A toy robot can run inside a clear plastic ball. When it leans or lifts, the top of its head meets the wall, and a free wheel there must roll instead of scraping. The wheel also takes a child's press on the head.

All from the axis of the wheel's pin, which lies across the head:

- Pin: steel, 3 mm, fixed in the head.
- Head top: 4.8 mm above; the wheel should stand at least 3 mm proud.
- Ball wall, with the robot upright: 10 mm above, and not to be touched then.
- Slot in the head: 5.7 mm wide at its narrowest, ending 9.3 mm ahead and behind.
- A circuit board's edge: 9.8 mm below.
- Load: 110 N straight down, standing; a few newtons when rolling.
- No lubrication, and no marks on the ball.
- Quantity: 50,000 a year.

Dry running on a steel pin suggests acetal, which slides well without grease. Moulding gives tread, hub and bore in one shot.

The slot and the head's top bracket the diameter. At 18 mm the wheel stands 4.2 mm proud, clears the slot's ends by 0.3 mm and stays 1 mm off the ball's wall. It is 5.2 mm wide, which leaves about 0.25 mm a side at the slot's narrowest.

The bore is 3.2 mm, for free running, with a lead-in at both ends. Over the remaining 4.6 mm, a 110 N press gives 110 / (3 × 4.6) = 8 MPa on the pin, which acetal carries at rest.

A solid wheel would shrink unevenly. Ring grooves from both faces leave a 1.8 mm web, a rim of about 2 mm and a 1.4 mm hub wall. The tread is slightly crowned with rounded edges, so it has no sharp corner to mark the ball.

CAD program (CadQuery, mm):

```python
"""Crown roller. The pin's axis, which lies across the head, is Z here; the origin is at the middle of the wheel's width."""

import math
import cadquery as cq

LEAD_IN = 0.3
RUN_PLAY = 0.2
CROWN_D = 18
CROWN_WIDTH = 5.2
CROWN_PIN_D = 3
ROLLER_HUB, ROLLER_WEB, ROLLER_RIM = 1.4, 1.8, 2  # walls


def slope(length, angle):
    return length * math.tan(math.radians(angle))


def web(z, inner_d, outer_d, depth):
    """A ring groove in a wheel's face, which narrows towards its floor; what is left under it is the web."""
    inner_r, outer_r, draft = inner_d / 2, outer_d / 2, slope(depth, 3)
    return (
        cq.Workplane("XZ")
        .polyline([(inner_r, z), (outer_r, z), (outer_r - draft, z - depth), (inner_r + draft, z - depth)])
        .close()
        .revolve(360, (0, 0, 0), (0, 1, 0))
    )


d = CROWN_D
width = CROWN_WIDTH
edge = 0.7
pin_d = CROWN_PIN_D

r, half, bore = d / 2, width / 2, pin_d + RUN_PLAY

# half section, with the bore and its lead-ins
profile = (
    cq.Sketch()
    .segment((r - 0.15, half), (bore / 2 + LEAD_IN, half))
    .segment((bore / 2, half - LEAD_IN))
    .segment((bore / 2, -half + LEAD_IN))
    .segment((bore / 2 + LEAD_IN, -half))
    .segment((r - 0.15, -half))
    .arc((r - 0.15, -half), (r, 0), (r - 0.15, half))
    .assemble()
    .vertices(">X")
    .fillet(edge)
    .reset()
)
wheel = cq.Workplane("XZ").placeSketch(profile).revolve(360, (0, 0, 0), (0, 1, 0))

groove = web(half, bore + 2 * ROLLER_HUB, d - 2 * ROLLER_RIM, (width - ROLLER_WEB) / 2)
result = wheel.cut(groove).cut(groove.mirror("XY"))
```
